- Carries the controller and a turning sensor head on a small teaching robot, and closes the space over battery and motors.
- Datum: plate centre, front toward −y, mm.
- Stands on M3 posts at (±35, −44) and (±47, 27). The tyres' tops are 13.5 below it.
- Head posts, M3: (±13.5, −51.5), (±13.5, −20.5).
- Controller posts, M3: (18.0, 42.5), (−34.0, 37.4), (−34.0, 9.4), (17.5, −5.8).
- An upright LED board below ends in a tab 8 x 1.6 at (0, −47), which must be held.
- Leads pass through with their plugs on: two-pole plugs up to 6.4 wide at the left edge, five-pole plugs 11.8 wide behind the head.
- A later sensor module goes at the front left, around (36.7, −20).
- Learners lift the robot by this plate: 4.2 N.
- At most 135 across; 20,000 a year; cheap.

The tyres end below this plate, so it can stay a full 120 mm disc. It is 1.6 mm FR4, drilled and routed, with no tooling cost. Controller and head cover its middle, so hands lift it by the rim. Held level by one side, it sees about 4.2 × 60 = 252 N mm. At the side slot's outer edge some 40 mm of its width are left, which gives 252/(40 × 1.6²/6), or about 15 MPa; FR4 bears over 300 in bending.

The cable ways are sized by the plugs, so that finished leads can be threaded. Slots of 11 x 21 mm at both sides pass the two-pole plugs. Slots of 20 x 9 mm at y = −17 and 24.5 pass the 11.8 mm plug. Their corners are rounded by 2 to 2.5 mm.

The LED board's tab enters a slot 9 x 1.8 mm, which holds it upright without a screw.

Two slots of 11 x 3.5 mm and three holes at the front left seat the later module. All round holes are 3.2 mm for M3, so one screw size serves the whole plate.

CAD program (CadQuery, mm):

```python
"""Upper deck."""

import cadquery as cq

SIDES = (1, -1)  # left, right
BOARD_T = 1.6
DECK_D = 120
M3_HOLE = 3.2
LONG_POSTS = [(s * x, y) for x, y in ((35, -44), (47, 27)) for s in SIDES]
SIDE_SLOT_AT, SIDE_SLOT = (46, 4.5), (11, 21)  # upper deck: cable ways
CABLE_SLOTS, CABLE_SLOT = (-17, 24.5), (20, 9)
SPARE_SLOTS, SPARE_SLOT = [(36.7, -27.7), (36.7, -10)], (11, 3.5)  # upper deck: seat for an add-on module
SPARE_HOLES = [(36.7, -21.5), (29.4, -33.4), (44, -33.4), (0, 53)]
PAN_Y = -40
FOOT_Y = 4
FOOT_PITCH = (27, 31)
FOOT_HOLES = [(s * FOOT_PITCH[0] / 2, FOOT_Y + e * FOOT_PITCH[1] / 2) for e in (-1, 1) for s in SIDES]
HEAD_POSTS = [(x, PAN_Y + y) for x, y in FOOT_HOLES]
MATRIX_Y = -47
MATRIX_TAB = (8, 1.5)
MATRIX_PLAY = 0.2
UNO_CORNER = (32, 45)
UNO_HOLES = [(13.97, 2.54), (66.04, 7.62), (66.04, 35.56), (14.5, 50.8)]  # the last is 0.74 off the standard, so that a screw head clears the socket
UNO_POSTS = [(UNO_CORNER[0] - u, UNO_CORNER[1] - v) for u, v in UNO_HOLES]


def rounded_slots(points, size, radius):
    return cq.Workplane("XY").pushPoints(points).rect(*size).extrude(BOARD_T).edges("|Z").fillet(radius)


def matrix_slot():
    return rounded_slots([(0, MATRIX_Y)], (MATRIX_TAB[0] + 1, BOARD_T + MATRIX_PLAY), 0.5)


deck = (
    cq.Workplane("XY")
    .circle(DECK_D / 2)
    .extrude(BOARD_T)
    .cut(rounded_slots([(s * SIDE_SLOT_AT[0], SIDE_SLOT_AT[1]) for s in SIDES], SIDE_SLOT, 2.5))
    .cut(rounded_slots([(0, y) for y in CABLE_SLOTS], CABLE_SLOT, 2))
    .cut(matrix_slot())
    .faces(">Z")
    .workplane(origin=(0, 0, 0))
    .pushPoints(SPARE_SLOTS)
    .slot2D(*SPARE_SLOT)
    .cutThruAll()
    .pushPoints(LONG_POSTS + HEAD_POSTS + UNO_POSTS + SPARE_HOLES)
    .hole(M3_HOLE)
)

result = deck
```
